- Joins shaft, magnet ring and propeller of a flooded thruster motor. Torque 0.3 N m peak, up to 14,000 rpm.
- Datum: the face that the propeller sits on; distances run backward.
- Shaft: 3.52 mm seat from −1.7 to 2.8 mm, then a shoulder.
- Propeller: 2 mm floor with a 6.15 mm centring hole. Two 2.9 mm pegs, 2.2 mm long, at radius 8.5 mm; at 90° to them, two 3 mm holes through which water must reach the motor.
- Ring: 24 mm bore, 26.4 mm outside, starting at 1 mm.
- Twelve magnets, 4.9 mm wide, lie against the ring's bore from 6 mm on and need even spacing.
- Fixed parts inside: a bush flange from 3.2 mm; a stator 20.5 mm across from 3.7 mm.
- Sea water; 4,000 a year.

The water gap between magnets and stator is small, so everything that must run true is cut in one chucking: the shaft's bore and the 23.96 mm spigot for the ring. The material is 316 bar, the spigot leaves 0.02 mm a side for glue, and a mill adds slots and holes.

The plate is 2.8 mm thick, which leaves 0.4 mm to the fixed bush. Behind it a skirt of 21.8 mm bore clears the stator by 0.65 mm. Twelve slots in the skirt's end, 5 mm wide and 1.5 mm deep, space the magnets and take their torque.

A 6 mm pilot centres the propeller. It is 1.7 mm long, less than the 2 mm floor, so a nut can clamp the floor. Four 3 mm holes lie at radius 8.5 mm: two take the pegs and two pass water. At 0.3 N m each peg presses with 18 N.

The part in CadQuery (millimetres):

```python
"""Rotor bell."""

import cadquery as cq

FLOOR_AT = 45.5
PROP_AT = 6.8
HUB_FLOOR = 2
FLUSH_D = 3
BELL_HOLE_R, BELL_HOLE_COUNT = 8.5, 4
POLES = 12
BASE_FLANGE = 10.5
TUBE_SHOULDER = 2.35
SHEET = 0.35
SHEET_COUNT = 49
GLUE_GAP = 0.04
SHEET_VARNISH = 0.01  # bonding varnish; the stack is made up to its length, within half a sheet
RING_D = 26.4
RING_BORE_D = 24
MAGNET_LENGTH = 18
MAGNET_SLOT, MAGNET_SLOT_DEPTH = 5, 1.5  # in the bell's skirt: they space the magnets and take their torque
BELL_RIM, BELL_PLATE, BELL_SKIRT_BORE = 1, 2.8, 21.8
PILOT_D = 6
PILOT_LENGTH = HUB_FLOOR - 0.3
SEAT_D = 3.5
BREAK = 0.3  # lead-in chamfers
SHEET_PITCH = SHEET + SHEET_VARNISH
STACK = SHEET_PITCH * SHEET_COUNT - SHEET_VARNISH
FLANGE_AT = FLOOR_AT - BASE_FLANGE
STACK_AT = FLANGE_AT - TUBE_SHOULDER - STACK
BELL_AT = PROP_AT + HUB_FLOOR
MAGNET_AT = STACK_AT + (STACK - MAGNET_LENGTH) / 2


def turned(*points):
    """A solid of revolution about Z through (radius, z) corners."""
    return cq.Workplane("XZ").polyline(points).close().revolve(360, (0, 0, 0), (0, 1, 0))


def make_rotor_bell():
    """Joins ring and shaft; the face that the propeller sits on is on z = 0. The finished rotor is balanced by spot drilling this face."""
    r, spigot, skirt_end = RING_D / 2, (RING_BORE_D - GLUE_GAP) / 2, MAGNET_AT - BELL_AT + MAGNET_SLOT_DEPTH
    bell = turned((SEAT_D / 2, -PILOT_LENGTH), (PILOT_D / 2 - BREAK, -PILOT_LENGTH), (PILOT_D / 2, BREAK - PILOT_LENGTH), (PILOT_D / 2, 0), (r - BREAK, 0), (r, BREAK),
                  (r, BELL_RIM), (spigot, BELL_RIM), (spigot, skirt_end - BREAK), (spigot - BREAK, skirt_end), (BELL_SKIRT_BORE / 2, skirt_end),
                  (BELL_SKIRT_BORE / 2, BELL_PLATE), (SEAT_D / 2 + 0.15, BELL_PLATE), (SEAT_D / 2, BELL_PLATE - 0.15))
    slots = (
        cq.Workplane("XY", origin=(0, 0, skirt_end))
        .polarArray(spigot, 0, 360, POLES)
        .rect(MAGNET_SLOT, MAGNET_SLOT)
        .extrude(-MAGNET_SLOT_DEPTH)
    )
    holes = (  # two take the propeller's pegs, two flush the motor
        cq.Workplane("XY")
        .polarArray(BELL_HOLE_R, 0, 360, BELL_HOLE_COUNT)
        .circle(FLUSH_D / 2)
        .extrude(BELL_PLATE)
    )
    return bell.cut(slots).cut(holes)


result = make_rotor_bell()
```
